The left forearm of a teaching robot needs a silver cover that hides its servo and carries a plug-on sensor port. Children handle it. 5,000 a year.

Datum: the elbow axis is y (front is -y), x points outward, z up, with the arm hanging.
- Servo holder: flats at x = ±13.5, M2 threads at y = ±7.5, z = -31.
- Elbow bracket: cheeks outside at y = ±19, screw heads to y = -20.6, a cable clamp behind to y = 21.2. It swings 90 degrees each way; at either end its cheeks lie across the arm and fill z = ±11.5 out to x = ±22, and the lips of its web, 14 mm wide, reach back in to x = ±17.4.
- Servo's nose guard, between the cheeks: round, 17.3 mm in radius about the elbow axis, y = ±14, down to z = -10.
- Hand: 24.6 mm wide and 26 deep, already fitted. The cover must go on and come off over it.
- Port: face 18 x 6 mm, flange 28 x 7.4 x 2.2 mm glued behind the wall, upright in front, centred at z = -33.3.

The hand is already on, so the cover is a sleeve that slides up over it. It is injection moulded in PC-ABS with 1.4 mm walls and painted. The lower part widens by 0.5 mm a side over 38 mm of length, which is the draft for a core drawn along the arm.

Above z = -17 it steps out. Its inside there is 21.7 mm from the middle, which clears the bracket's screw heads by 1.1 mm and the cable clamp by 0.5. If it were 0.4 mm shallower a side, the clamp would have only 0.1. That is too little for a joint that moves: moulding and bent sheet vary by more, and the clamp could rub. So the upper part measures 23.1 mm from the middle to its outside at the step and 23.35 at the top. The side rims stop at z = -12.5, just below the cheeks when the elbow is fully bent, while front and back rise over the joint. On the inner side a tab also rises between the cheeks, to z = -7.5. With the full wall there, the bracket's lips would pass it by only 0.2 mm at full bend, so its outer face is set back by 0.3 mm, which leaves a gap of 0.5 and a tab 1.1 mm thick.

Inside, ribs reach in to the holder's flats, so the four countersunk screws clamp solid plastic and not a hollow wall. They still leave about 1 mm beside the hand. Slides form the screw holes, the tab's outer face and the port's 18.2 x 6.2 mm opening. The lower end has a notch in front and behind, and a slot in each side.

The part in CadQuery (millimetres):

```python
"""Left forearm cover."""

import math
import cadquery as cq

FAR = 90  # a cut that runs right through
WALL = 1.4
DRAFT = 0.7
CLEAR = 2.2
SINK_D, SINK_CONE, SUNK = 4, 4.4, 0.1
CRADLE_SIDE = 13.5
COVER_SCREW_X = 31
COVER_SCREW_Y = 7.5
SLEEVE_CORNER = 3.2
FOREARM_ROWS = [(-55, 15.9, 20.3), (-17, 16.4, 20.8), (-15.3, 17.15, 23.1), (4.7, 17.4, 23.35)]
FOREARM_RIM = [(-20, -12.5), (-15, -12.5), (-12.5, 4.7), (5.5, 4.7), (15, -9.5), (15.2, -12.5), (20, -12.5)]
FOREARM_TAB = [(20, -12.6), (12.6, -12.6), (9, 5), (20, 5)]  # behind, the rim narrows to a tab
FOREARM_GUARD, FOREARM_NOTCH = (12, -7.5, -16.9), (11.5, 8.5, -50)  # guard: the inner tab's half width, top and outer face
FOREARM_PORT_Z, FOREARM_SLOT = -33.3, (-51, 11.5, 1.6)
PORT_LONG = 18
PORT_WIDE = 6


def outline(points):
    """A closed sketch through corners (u, v)."""
    return cq.Sketch().polygon(points + points[:1])


def both(half):
    """A symmetric outline from its right half."""
    return half + [(-u, v) for u, v in reversed(half)]


def lean(depth, draft=DRAFT):
    return abs(depth) * math.tan(math.radians(draft))


def stack(sections):
    """A ruled loft through (height, sketch) pairs."""
    placed = [s.moved(cq.Location((0, 0, z))) for z, s in sections]
    return cq.Workplane("XY").placeSketch(*placed).loft(ruled=True)


def sleeve(rows, wall=0):
    """An arm cover's outer body, or with wall the room inside it."""
    def plan(x, y):
        x, y = x - wall, y - wall
        c = SLEEVE_CORNER - wall * (2 - math.sqrt(2))
        corners = both([(x - c, -y), (x, c - y), (x, y - c), (x - c, y)])
        return outline(corners).vertices().fillet(3 - wall)

    return stack([(z + (0.8 if wall and 0 < k < 3 else 0), plan(x, y)) for k, (z, x, y) in enumerate(rows)])


def sleeve_half(rows, z, column):
    """Half the width (column 1) or depth (column 2) of a sleeve's lower part at z."""
    low, high = rows[:2]
    return low[column] + (high[column] - low[column]) * (z - low[0]) / (high[0] - low[0])


def four(part):
    """The part repeated on both sides, in front and behind."""
    return part.mirror("YZ", union=True).mirror("XZ", union=True)


FOREARM_FACE = sleeve_half(FOREARM_ROWS, -COVER_SCREW_X, 1)


def cover_ribs(rows, width=4.7):
    """Two ribs on each side that bear on the flats of the servo holder."""
    end, outer = rows[0][0], rows[0][1] - 0.5
    y, z = COVER_SCREW_Y, -COVER_SCREW_X

    def section(slope, half):
        inner = CRADLE_SIDE + slope
        return outline([(inner, y - half), (outer, y - half), (outer, y + half), (inner, y + half)])

    return four(stack([
        (end, section(-lean(end - z), width / 2)),
        (z + 2.4, section(lean(2.4), width / 2 - lean(end - z))),
    ]))


def countersinks(face, through, sunk=SUNK):
    """Clearance holes for 90 degree heads that lie sunk under the face."""
    rim = face - (sunk + (SINK_CONE - SINK_D) / 2)
    screw = (
        cq.Workplane("XY")
        .polyline([
            (through, 0),
            (through, CLEAR / 2),
            (rim - (SINK_D - CLEAR) / 2, CLEAR / 2),
            (rim, SINK_D / 2),
            (face + 1, SINK_D / 2),
            (face + 1, 0),
        ])
        .close()
        .revolve(360, (0, 0), (1, 0))
        .translate((0, COVER_SCREW_Y, -COVER_SCREW_X))
    )
    return four(screw)


def make_left_forearm_cover():
    """A stepped sleeve with an opening for the sensor port in front, and a notch in front and behind at its lower end."""
    half, top, face = FOREARM_GUARD
    rim = outline(FOREARM_RIM + [(20, 10), (-20, 10)]).vertices(">>Y[-2]").fillet(1.5)
    lips = outline(both([(half + 3, FOREARM_RIM[0][1] - 1), (half, top)])).vertices(">Y").fillet(1.5)
    guard = cq.Workplane("YZ", origin=(face, 0, 0)).placeSketch(lips).extrude(-15.5 - face)
    tab = (
        cq.Workplane("XZ", origin=(0, 15.5, 0))
        .placeSketch(outline(FOREARM_TAB).vertices(">>X[-2]").fillet(3))
        .extrude(-(FAR - 15.5))
    )
    above = (
        cq.Workplane("XZ")
        .placeSketch(rim)
        .extrude(FAR, both=True)
        .cut(guard)  # the bracket's lips pass outside the face
        .union(tab)
        .union(tab.mirror("YZ"))
    )

    wrist = both([(FOREARM_NOTCH[0] + 0.6, FOREARM_ROWS[0][0] - 1), FOREARM_NOTCH[1:]])
    notch = (
        cq.Workplane("XZ")
        .placeSketch(outline(wrist).vertices(">Y").fillet(2))
        .extrude(FAR, both=True)
    )

    slot_z, slot_wide, slot_high = FOREARM_SLOT
    vent = (
        cq.Workplane("XY")
        .box(2 * FAR, slot_wide, slot_high)
        .edges("|X")
        .fillet(0.6)
        .translate((0, 0, slot_z))
    )

    play = 0.1
    port = (
        cq.Workplane("XZ", origin=(0, 0, FOREARM_PORT_Z))
        .slot2D(PORT_LONG + 2 * play, PORT_WIDE + 2 * play, 90)
        .extrude(FAR)
    )

    return (
        sleeve(FOREARM_ROWS)
        .cut(sleeve(FOREARM_ROWS, WALL))
        .cut(above)
        .cut(notch)
        .union(cover_ribs(FOREARM_ROWS))
        .cut(countersinks(FOREARM_FACE, CRADLE_SIDE - 1))
        .cut(vent)
        .cut(port)
    )


result = make_left_forearm_cover()
```
